- Carries the focusing lens of a laser cutting head and slides along the beam to set the focus.
- It runs in an aluminium bore of 36. Datum: the bore's floor, on its axis. The room above ends at z = 49.
- At focus zero the lens's upper rim face is at z = 21. Travel is 7 down and 6 up, and both ends of the bore act as stops.
- Lens: 30 across, 6 thick at the rim, flat face down. Its crown, 25 across, points up and the beam passes through it.
- A threaded ring, M32 x 0.75 and 4 thick, holds the lens from below.
- Drive: a 3 mm crank pin from the side, on an axis at z = 29, with a throw of 7.5. Its tip is 14.7 from the bore's axis.
- Moved by hand; clean and dry.
- 300 a year.

Room of 49 less 13 of travel leaves a carrier 36 long, as long as its diameter. I turn it from brass C360, which slides dry in aluminium without seizing and cuts cleanly.

The outside is 35.94, for 0.06 of play, which over that length lets it tilt by 0.1° at most. Guide, groove and lens seat are cut in one chucking, so the lens stays true to the guide.

The groove is 3.06 wide and runs all the way round, so the carrier needs no clocking to the pin. Its floor, at a radius of 14.5, clears the pin's tip by 0.2 and leaves a 1.5 wall over the 26 beam bore. At mid-range the pin stands 7.5 to the side and engages only about 1.6 deep. That is enough for a hand setting.

The lens seats against a step 14 above the lower end.

The part in OpenSCAD (millimetres):

```openscad
// Lens carrier, drawn at focus zero. The floor of the bore that it runs in, the brief's z = 0, is at z = 105 here.

$fn = 96;

LEAD_IN = 0.5;

OPTIC_D = 30;
LENS_T = 6;
BEAM_BORE = 26;
RING_D = 32;
CARRIER_D = 36;
CARRIER_ZS = [112, 148];
LENS_SEAT = 14;
DIAL_Z = 134;
CRANK_PIN = 3;
GROOVE_R = 14.5;

// Thread for the retaining ring and seat for a lens, from z upward.
function lens_cell(z) =
    let (step = z + LENS_SEAT - LENS_T / 2)
    [
        [RING_D / 2, z],
        [RING_D / 2, step],
        [OPTIC_D / 2 + 0.1, step],
        [OPTIC_D / 2 + 0.1, z + LENS_SEAT],
        [BEAM_BORE / 2, z + LENS_SEAT]
    ];

module carrier_profile() {
    low = CARRIER_ZS[0];
    high = CARRIER_ZS[1];
    r = CARRIER_D / 2 - 0.03;

    polygon(concat(
        lens_cell(low),
        [
            [BEAM_BORE / 2, high],
            [r - LEAD_IN, high],
            [r, high - LEAD_IN],
            [r, low + LEAD_IN],
            [r - LEAD_IN, low]
        ]
    ));
}

CARRIER_GROOVE = CRANK_PIN + 2 * 0.03;

module carrier() {
    rotate_extrude()
        difference() {
            carrier_profile();
            translate([GROOVE_R, DIAL_Z - CARRIER_GROOVE / 2])
                square([CARRIER_D - GROOVE_R, CARRIER_GROOVE]);
        }
}

carrier();
```
